A readout board rides on the back of a moving charging head, among cables and live lugs, and needs a cover. Datum: middle of the head's back face; y back, z up (mm).

- Board: 56 × 30 × 1.6, front at y 5 on two bosses of the head.
- Two M3 screws along y at x ±17, z 0 clamp everything. They come from struts 8 across that press on the cover at y 9.
- Cable socket on the board's back: 10.8 × 4.3, centred on x 0, z -6, up to y 10.8; its plug goes in from behind.
- Two flexible sensor tails, 10.5 wide, come down from above at x ±15, in front of the board.
- Ring lugs leave room up to x 33.
- The screws' clamping force must pass straight through, without bending the board.
- Indoors. Five a year.

The head's own back can serve as the front wall, so the cover is a tray with an open front and an open top. The tails drop in from above, and the board can be fitted to them before the cover goes on.

Outside it is 60.4 mm wide and 34.4 mm high, with walls of 1.6 mm, which leaves 0.6 mm round the board's sides and bottom. Its front edge stops 0.2 mm short of the head, so the screws press on the bosses and not on the rim.

Two inner bosses, 6.5 mm across, reach from the back wall to the board at y 6.6. Strut, boss, board and head then form one straight stack at each screw.

A window of 12.8 × 8 mm lets the socket stand out through the back, with room for its plug. The load is only compression, so a PLA filament print will do. It lies on its back wall and needs no support. The rear upright edges are chamfered by 1.4 mm.

CAD program (FreeCAD, mm):

```python
"""Board box. Open at the top for the tails, and at the front, where the head's back shuts it."""

import FreeCAD as App
import Part
from FreeCAD import Vector

FIT = 0.2                                   # play of a printed fit
LEAD = 0.4                                  # lead-in chamfer
CLEAR = {2: 2.3, 2.5: 2.8, 3: 3.4}          # clearance holes
STRUT_X = 17
HEAD_AT = Vector(0, -27, 6)
BOARD_T = 1.6
BOARD_Y, BOARD_BOSS_D = 5, 6.5
BOX_W, BOX_H, BOX_D, BOX_WALL = 60.4, 34.4, 9, 1.6
PORT_Y = -HEAD_AT.z
PORT_SIZE = (10.8, 4.3, 4.2)
Y = Vector(0, 1, 0)


def block(x, y, z):
    """A box between two values of each of x, y and z."""
    size = [abs(b - a) for a, b in (x, y, z)]
    return Part.makeBox(*size, Vector(min(x), min(y), min(z)))


def pin(point, along, d, length):
    return Part.makeCylinder(d / 2, length, Vector(*point), along)


def bore(shape, point, along, d, depth, lead=0):
    shape = shape.cut(Part.makeCylinder(d / 2, depth, Vector(*point), along))
    if lead:
        shape = shape.cut(Part.makeCone(d / 2 + lead, d / 2, lead, Vector(*point), along))
    return shape


behind = BOARD_Y + BOARD_T
box = block((-BOX_W / 2, BOX_W / 2), (FIT, BOX_D), (-BOX_H / 2, BOX_H / 2))
edges = [e for e in box.Edges
         if abs(e.CenterOfMass.y - BOX_D) < 1e-4 and abs(e.Length - BOX_H) < 1e-4]
box = box.makeChamfer(1.4, edges)
box = box.cut(block((BOX_WALL - BOX_W / 2, BOX_W / 2 - BOX_WALL), (0, BOX_D - BOX_WALL), (BOX_WALL - BOX_H / 2, BOX_H)))
box = box.cut(block((-PORT_SIZE[0] / 2 - 1, PORT_SIZE[0] / 2 + 1), (0, BOX_D), (PORT_Y - 4, PORT_Y + 4)))
for s in (1, -1):
    box = box.fuse(pin((s * STRUT_X, behind, 0), Y, BOARD_BOSS_D, BOX_D - behind)).removeSplitter()
    box = bore(box, (s * STRUT_X, BOX_D, 0), -Y, CLEAR[3], BOX_D, LEAD)

result = box.removeSplitter()
Part.show(result)
```
